The push handle of a patient lift must come off its mast for transport and repair. This part is fixed under the handle's steel cap and anchors it inside the mast.

- Datum: the mast's top end and centre line. The mast is a square tube, 60 mm outside with a 2.3 mm wall; its bore varies and has a weld seam.
- The cap rests on the mast's end.
- Two M8 bolts come from outside through one side wall, on its centre line, 16 and 61 mm below the top. There is no access from inside.
- A moving guard, 28 mm wide and centred, sweeps through the front wall as deep as the tube's centre. The part must go down past it.
- The carer pushes or pulls fore and aft with 300 N, 298 mm above the mast's top.
- 400 a year.

A closed plug would hit the guard, so this one is a channel that is open to the front. Its legs pass either side of the guard, and its back lies well behind it.

The channel is 50 mm wide in a bore of about 55 mm. That play lets it drop in whatever the tube's tolerance or seam; the two bolts then draw one leg flat against the mast's wall. That leg has two 10.5 mm holes for the collars of M8 weld nuts, which hold the threads where no spanner reaches.

The push makes 300 N × 336 mm = 101 N m about the middle of the bolts. If the clamped faces slipped, one bolt would carry 101 / 0.045 + 150 = 2,390 N, which the nut's weld passes into the 3 mm leg, so S235 will do.

The legs are 42 mm deep and the channel is 72 mm long, which puts its end 11 mm below the lower bolt's axis. It is laser-cut and bent twice.

CAD program (OpenSCAD, mm):

```openscad
/*
Handle plug. A channel, open to the front (+x), that goes down past the moving guard.

z = 700 is the mast's top end, and x = 0 is on its centre line. y = 0 is the channel's own middle, which the bolts draw 2.7 mm off that line, toward -y.
*/

$fn = 96;
eps = 0.01;

WELD_NUT_HOLE = 10.5;  // DIN 929, M8: hole for the collar
MAST_Z1 = 700;
HANDLE_BOLT_Z = [639, 684];

// loose in the mast, whatever the tube's tolerance and seam
PLUG = 50;
PLUG_LEG = 42;
PLUG_WALL = 3;
PLUG_L = 72;

half = PLUG / 2;
r = 2 * PLUG_WALL;

// The channel's outside, with its front corners beyond the ends of the legs.
module outline() {
    offset(r = r)
        translate([-half + r, -half + r])
            square([PLUG_LEG, PLUG - 2 * r]);
}

// The section of the bent sheet.
module strip() {
    intersection() {
        difference() {
            outline();
            offset(delta = -PLUG_WALL) outline();
        }
        translate([-half - eps, -half - eps])
            square([PLUG_LEG + eps, PLUG + 2 * eps]);
    }
}

difference() {
    translate([0, 0, MAST_Z1 - PLUG_L])
        linear_extrude(PLUG_L)
            strip();

    for (z = HANDLE_BOLT_Z)
        translate([0, -half + PLUG_WALL + 1, z])
            rotate([90, 0, 0])
                cylinder(d = WELD_NUT_HOLE, h = PLUG_WALL + 2);
}
```
